Yearly need: 600. The part holds the upper, fixed end of an upright ball screw that raises and lowers a robot's tool.

Datum: the screw's axis and the underside of a 6 mm aluminium top plate, from which the part hangs. Two angular-contact bearings, each 8 × 22 × 7 mm, sit on the screw as a pair. The plate has a 22 mm seat that takes the upper 2 mm of the pair and centres it. The outer rings must be held without play, as the motor can load the screw with 320 N up or down. The inner rings are 12.5 mm outside and turn, as does the 12 mm screw below them.

Two moving arms pass left and right, 37 mm apart, and rise to 19.5 mm below the plate, a few millimetres more on an overrun. The housing's back wall and front cover each lie 21 mm from the axis. The moving nut stays 38 mm below the plate.

The part has to clamp both outer rings against the plate. The pair is 14 mm high and the plate takes 2 mm, so a seat 12 mm deep would just close. I bore it 11.7 mm deep: the block then stops 0.3 mm short of the plate, and the screws' force goes through the rings.

Below the 22 mm seat a 19 mm hole clears the inner rings and the screw. The ledge between them has 97 mm² and carries the screws' force as well as the motor's. Tightened to 1 N m, four M4 screws press with about 1.25 kN each, 5 kN together, which is 52 MPa on the ledge; the motor's 320 N adds at most 3.3 MPa. 6061-T6 yields at about 240 MPa, so the ledge holds, and 5 kN keeps the rings seated against 320 N.

The outline is 36 × 31 mm and the height 20 mm. The width leaves 0.5 mm to each arm. Four M4 threads at ±13 and ±10.5 mm keep about 3 mm of metal towards the seat's lead-in and the sides.

It is milled from 6061-T6 and anodised. The seat is bored in the first set-up, together with the face that looks to the plate, so that it stands square to it.

The part in CadQuery (millimetres):

```python
"""Bearing block. Takes a pair of 708 angular-contact bearings, which the top plate clamps. Its origin is on the screw's axis in the block's upper face, 0.3 below the plate's underside"""

import cadquery as cq

PITCH = {3: 0.5, 4: 0.7, 5: 0.8, 6: 1, 8: 1.25}  # ISO metric coarse
LEAD_IN = 0.5
Z_TOP = 238
BEARING_TOP = Z_TOP + 2  # the fixed pair reaches into the top plate, which centres it
BEARING_708 = (8, 22, 7)
BEARING_BLOCK, BEARING_BLOCK_SCREWS = (36, 31, 20), [(x, y) for x in (-13, 13) for y in (-10.5, 10.5)]
BEARING_GAP = 0.3


def bored(body, d, depth):
    """An H7 seat with a lead-in."""
    return (
        body.faces(">Z").workplane(origin=(0, 0, 0))
        .hole(d, depth)
        .faces(">Z").edges(cq.selectors.RadiusNthSelector(-1))
        .chamfer(LEAD_IN)
    )


def tapped(body, points, m, depth):
    """A blind thread, with two pitches of its core hole beyond it."""
    pitch = PITCH[m]
    return (
        body.faces(">Z").workplane(origin=(0, 0, 0))
        .pushPoints(points)
        .cboreHole(round(m - pitch, 1), m, depth, depth + 2 * pitch)
    )


width, deep, high = BEARING_BLOCK
housing = cq.Workplane("XY").rect(width, deep).extrude(-high).edges("|Z").fillet(3)
housing = bored(housing, BEARING_708[1], 2 * BEARING_708[2] - BEARING_GAP - (BEARING_TOP - Z_TOP))
housing = housing.faces(">Z").workplane(origin=(0, 0, 0)).hole(19)
housing = tapped(housing, BEARING_BLOCK_SCREWS, 4, 9.5)

result = housing
```
